- Fixed brake disc at the slewing pivot of a manipulator arm.
- It sits on a spindle collar of 95 mm, round a 70 mm spigot; the collar has six M5 threads on a 42 mm radius, the first at 30 degrees.
- A floating caliper grips it at 84 mm radius. On the upper side is a 22 mm round pad, on the lower a lining 22 mm radially by 50 mm, with an opening of 7 mm between them. Beyond them the caliper's throat is wider: it reaches from 3 mm below the collar's face to 26 mm above it, and ends 125 mm from the axis.
- Clamping force 1,374 N a side, braking torque 81 N m.
- The arm's hub, 95 mm in diameter, turns 11 mm above the collar's face.
- Two spare buffers, 22 mm across and 14 mm high, are to be stored on the upper face with M8 x 20 button head screws, clear of the pad and the caliper.
- Indoors, dry; 150 a year.

What counts is a flat ring that fits the caliper and passes its torque to the collar. I laser-cut it from 6 mm S235, which leaves 0.5 mm on each side in the 7 mm opening. At 244 mm across, the rim stays 3 mm inside the caliper's throat.

The six M5 screws share 81 / 0.042 = 1,930 N, or 320 N each. Their heads are countersunk: the hub turns 5 mm above the disc, and a cap head is 5 mm high. The 70.4 mm bore centres it on the spigot.

The lining sweeps out to √(95² + 25²) = 98 mm at most. A ring of twelve tapped M8 holes lies at 107 mm, where the holes start at 103 mm and never cross the lining. Two of them hold the spare buffers, whose edges pass the pad by 1 mm. With their 4.4 mm screw heads they stand 18.4 mm above the disc, 1.6 mm short of the caliper's arm. Zinc plating protects the disc, except on the friction band from 73 to 98 mm: there pad and lining rub it off, and the bare steel relies on the dry air. The brake must be bedded in on this band before its 81 N m is counted on.

CAD program (CadQuery, mm):

```python
"""Slew disc. Brake disc; two buffers are parked in its ring of holes. Nothing strikes them: the slew is endless. The collar's face, on which the disc lies, is at z = 135."""

import cadquery as cq

spindle_shoulder = 70
slew_disc_d, disc_t, slew_disc_z, slew_screw_r = 244, 6, 135, 42
buffer_r = 107
disc_holes = 12

disc = (
    cq.Workplane("XY", origin=(0, 0, slew_disc_z))
    .circle(slew_disc_d / 2)
    .circle((spindle_shoulder + 0.4) / 2)
    .extrude(disc_t)
    .faces(">Z")
    .workplane()
    .polarArray(buffer_r, 180 / disc_holes, 360, disc_holes)
    .hole(8)
    .faces(">Z")
    .workplane()
    .polarArray(slew_screw_r, 30, 360, 6)
    .cskHole(5.5, 11.3, 90)
)

result = disc
```
